The job is the sloping plate that backs the rubber pad in an end section of the coil saddle. Annual need: 80.

The pad is 425 x 1,660 x 20 mm and has to be backed all over. It is bonded on and also held by eight M8 countersunk screws that reach 13 mm below it. They sit in two rows, 40 mm from the long edges, at 260 and 780 mm each side of mid-length.

Your plate lies at 24° on two lengthwise walls, which measure 416 mm over their outer faces along the slope, and on six 15 mm ribs spaced evenly over the 1,660 mm. A coil presses along a line with up to 150 N per mm, square to the plate. Oil will get everywhere.

The pad sets the outline, 425 x 1,660 mm, and the ribs set the thickness. They leave clear spans of 314 mm. The end ribs can't clamp the plate, so I take a span as simply supported: a line load of 150 N/mm gives 150 × 314² / 8 = 1.8 kN m between them. If a strip as wide as the span shares it, 15 mm plate sees about 157 MPa, under half the yield of S355. That is an estimate to confirm under proof load, and it is why I choose S355.

The same 15 mm takes the pad's screws directly. The eight M8 threads hold 13 mm of screw, and the tips don't reach the underside, so no nuts are needed inside the closed wedge.

On the walls the plate overhangs by a few millimetres at both long edges, which gives the fillet welds a corner. It is laser cut flat, then tapped, and the threads are masked for painting.

CAD program (build123d, mm):

```python
"""End flank."""

from functools import cache
from build123d import *

SADDLE_END_L = 1660
FLANK_W = 425
FLANK_T = 15
PAD_SCREW = 8
PAD_EDGE = 40
END_PAD_SCREWS = (-780, -260, 260, 780)


def holes(points, diameter):
    """Round holes in the open sketch."""
    with Locations(*points):
        Circle(diameter / 2, mode=Mode.SUBTRACT)


def span(x0, x1, y0, y1, mode=Mode.ADD):
    """A rectangle in the open sketch, by its edges."""
    Polygon((x0, y0), (x1, y0), (x1, y1), (x0, y1), align=None, mode=mode)


def pad_holes(stations):
    return [(x, y) for x in (PAD_EDGE, FLANK_W - PAD_EDGE) for y in stations]


def flank(length, stations):
    with BuildPart() as plate:
        with BuildSketch():
            span(0, FLANK_W, -length / 2, length / 2)
            holes(pad_holes(stations), PAD_SCREW)
        extrude(amount=FLANK_T)
    return plate.part


@cache
def make_end_flank():
    return flank(SADDLE_END_L, END_PAD_SCREWS)


result = make_end_flank()
```
